Before each cut the operator of a dividing head tightens a vertical clamp screw with about 9 N m, using no more than 150 N. The screw ends in a hexagon of 12 mm across flats, which starts from a shoulder 2 mm above the housing's flat top and is 12 mm long, and an M10 nut, 16 mm across flats, holds the handle down with its seat 24 mm above that top. The hand grips a 25 mm ball knob with an M8 thread 11 mm deep, needs at least 25 mm between knob and housing top, and is often wet with coolant; the yearly number is 1,000.

For 9 N m from 150 N the knob has to be about 60 mm from the screw, and the fingers need height. A stem rising at 28° gives both: the knob's centre is 59 mm out and its underside 32 mm above the housing.

Ball, stem and thread are turned in one piece of C45, so there's no joint to work loose. The ball is 30 mm, cut flat to 22 mm height between shoulder and nut. The 12 mm hexagon is broached through it at a slant to the stem. The nut's seat is cut 22 mm wide and bites slightly into the stem's root, since the nut's corners would otherwise touch it.

The stem is 12 mm thick. The weakest place is the relief of the M8 thread, where 150 N x 10 mm gives about 58 MPa. Polish and chrome stand up to coolant and wipe clean.

The part in OpenSCAD (millimetres):

```openscad
// Clamp lever. Ball, stem and thread are turned in one, along z; the hexagon goes through the ball at a slant.

$fn = 96;

KNOB_M = 8;
CLAMP_HEX = 12;
HUB_D = 30;
HUB_HEIGHT = 22;
HUB_SEAT = 22;
STEM_D = 12;
STEM_LENGTH = 57;  // length from the middle of the ball
STEM_ANGLE = 28;
STEM_THREAD = 10;
STEM_RELIEF = 2;

SLANT = 90 - STEM_ANGLE;

root = KNOB_M / 2 - 0.8;
crest = KNOB_M / 2;
end = STEM_LENGTH + STEM_THREAD;

module stem() {
    rotate_extrude()
        polygon([
            [0, 0], [STEM_D / 2, 0], [STEM_D / 2, STEM_LENGTH],
            [root, STEM_LENGTH], [root, STEM_LENGTH + STEM_RELIEF],
            [crest, STEM_LENGTH + STEM_RELIEF], [crest, end - 1],
            [crest - 1, end], [0, end]
        ]);
}

module lever() {
    difference() {
        union() {
            sphere(d = HUB_D);
            stem();
        }
        rotate([0, -SLANT, 0]) {
            for (flip = [0, 180])
                rotate([flip, 0, 0])
                    translate([0, 0, HUB_HEIGHT / 2])
                        cylinder(h = HUB_D, d = HUB_SEAT);
            cylinder(h = 2 * HUB_D, r = CLAMP_HEX / 2 / cos(30), center = true, $fn = 6);
        }
    }
}

lever();
```
